A long drive tube in a robot arm has to plug into a reducer, so that the wrist can be taken off. This piece forms the tube's plug-in end.

- Tube: 40 outside, hardened steel, its bore opened to 34.5 for the last 32 mm. The joint is never undone.
- Reducer hub: involute spline, module 0.5, pressure angle 20°, 78 teeth, tip bore 38.5, root 40.06, 26 long. The tube ends 7 mm before the hub. The piece slides in from the rear and must stop 3 mm short of the spline's far end.
- A second tube, 30 outside, turns inside this one and must pass through.
- Torque 7 N m at peak, up to 3,500 rpm.
- Greased; needed 450 times a year.

Cutting the spline on the tube itself would mean hobbing the end of a long, hard, thin tube. A short separate end is easier to hold, so I turn it from tempered 42CrMo4 bar and hob it.

The spline is 40 across and 30 long, and 23 mm of it sit in the hub. Behind it is a plain spigot, 30 long and 34.56 across. It is smaller than the spline's root of 37.75, so the hob runs out freely over it.

The spigot is shrunk into the 34.5 bore. An interference of 0.06 presses with about 20 MPa: 20 x π x 34.5 x 30 x 0.12 x 17 mm gives some 130 N m, far above the 7 needed, so no pin or weld weakens the thin tube.

A 31.5 bore right through leaves 0.75 mm round the inner tube and a 1.5 mm wall in the spigot.

The model, in CadQuery:

```python
"""A4 spline end. It is shrunk into its tube, where it holds over 100 Nm.
z runs along the tube toward the reducer: the tube ends at z = 498, and the piece reaches from 468 to 528."""

import math
import cadquery as cq

TIGHT = 0.03
SPLINE_MODULE = 0.5
SPLINE_PLAY = 0.03
TUBE_SPLINE = 30
SHAFT_D, SHAFT_BORE = 40, 34
FRONT = 528
TUBE_END = FRONT - TUBE_SPLINE
START = TUBE_END - TUBE_SPLINE


def polar(radius, angle):
    return radius * math.cos(math.radians(angle)), radius * math.sin(math.radians(angle))


def flank(module, teeth, backlash, count=5):
    """Points (radius, angle from the tooth's middle) up a 20 degree involute flank."""
    pitch, pressure = module * teeth / 2, math.radians(20)
    base = pitch * math.cos(pressure)
    low = max(base, pitch - 1.25 * module)
    half = (math.pi * module - 2 * backlash) / (4 * pitch) + math.tan(pressure) - pressure
    radii = [low + (pitch + module - low) * (k / (count - 1)) ** 1.5 for k in range(count)]
    return [(r, math.degrees(half - math.tan(math.acos(base / r)) + math.acos(base / r))) for r in radii]


def spline_teeth(d):
    return round(d / SPLINE_MODULE) - 2


def spline_gaps(d, z0, z1):
    """The ring around a shaft's spline, with a tooth on +x."""
    teeth = spline_teeth(d)
    side = flank(SPLINE_MODULE, teeth, SPLINE_PLAY, 3)
    gaps = cq.Workplane("XY", origin=(0, 0, z0)).circle((d + 1) / 2)
    for k in range(teeth):
        at = k * 360 / teeth
        rising = [polar(r, at - a) for r, a in side]
        falling = [polar(r, at + a) for r, a in reversed(side)]
        gaps = gaps.lineTo(*rising[0]) if k else gaps.moveTo(*rising[0])
        gaps = gaps.threePointArc(*rising[1:]).lineTo(*falling[0]).threePointArc(*falling[1:])
    return gaps.close().extrude(z1 - z0)


seat = SHAFT_BORE + 0.5
neck, head, bore = seat / 2 + TIGHT, SHAFT_D / 2, (seat - 3) / 2
lead, bore_lead = 0.5, 0.3

# a turned piece: (r, z)
blank = (
    cq.Workplane("XZ")
    .polyline([
        (neck - lead, START),
        (neck, START + lead),
        (neck, TUBE_END),
        (head - lead, TUBE_END),
        (head, TUBE_END + lead),
        (head, FRONT - lead),
        (head - lead, FRONT),
        (bore + bore_lead, FRONT),
        (bore, FRONT - bore_lead),
        (bore, START + bore_lead),
        (bore + bore_lead, START),
    ])
    .close()
    .revolve(360, (0, 0, 0), (0, 1, 0))
)

result = blank.cut(spline_gaps(SHAFT_D, TUBE_END, FRONT))
```
